A 131 kg floor-frame machine stands on four M10 levelling feet, two on each side, and this part carries one side's pair. It lies on the frame's 3 mm steel floor plate and spans between the front and rear frame sheets, which stand 584 mm apart; from the front one, the feet's axes are at 26 and 536 mm. Each foot's stud comes up through the floor plate into a nut 16 mm across flats and 8.4 mm high, which stands on this part and is welded to it, as the foot pushes it upward.

With powder aboard the machine weighs 1,420 N, and on an uneven floor it can rock on two diagonal feet, so allow 710 N on one foot. The floor plate ends 17 mm outside the line of the feet, and 30 mm above it is free, except where a 2 mm bulkhead crosses this part, 436 mm from the front sheet: its notch leaves 22.5 mm. We need 3,000 a year, for dry indoor use.

The worst case is the rear foot: 710 N pushing up 48 mm from the rear sheet, on a 584 mm span. That bends the rail with 710 × 48 × 536 / 584 = 31,300 N mm.

A flat strip would be limp here, so I fold 3 mm DC01 sheet into a channel 30 mm wide and 22 mm high. At the foot hole, its weakest section, the stress is about 55 MPa, well within mild steel's yield. The channel opens upward: its web lies flat on the floor plate for welding, and the nut stands between the flanges.

It is 584 mm long, so its ends meet both frame sheets and can be welded to them. The two 11 mm holes give the M10 studs 0.5 mm of play all round. Laser cutting and two bends need no tool of their own. The rail is powder-coated with the frame after welding.

CAD program (OpenSCAD, mm):

```openscad
// Foot rail. Its front end, at the front frame sheet, lies at y = 54; z = 0 is the floor plate's top.

$fn = 96;

FRAME_T = 2;
BASE_T = 3;
FRONT_Y = 52;
REAR_Y = 638;
FRONT_BACK = FRONT_Y + FRAME_T;
FOOT_RAIL_W = 30;
FOOT_RAIL_H = 22;
FOOT_HOLE = 11;
FOOT_Y = [80, 590];
eps = 0.1;

// A rectangle standing on y = 0, with its two lower corners rounded.
module trough(width, height, radius) {
    hull() {
        for (side = [-1, 1])
            translate([side * (width / 2 - radius), radius])
                circle(radius);
        translate([-width / 2, radius])
            square([width, height - radius]);
    }
}

// The section of a sheet bent into a U; the bends' inner radius is one thickness.
module folded(width, height, thickness) {
    difference() {
        trough(width, height, 2 * thickness);
        translate([0, thickness])
            trough(width - 2 * thickness, height, thickness);
    }
}

difference() {
    translate([0, REAR_Y, 0])
        rotate([90, 0, 0])
            linear_extrude(REAR_Y - FRONT_BACK)
                folded(FOOT_RAIL_W, FOOT_RAIL_H, BASE_T);
    for (y = FOOT_Y)
        translate([0, y, -eps])
            cylinder(d = FOOT_HOLE, h = BASE_T + 2 * eps);
}
```
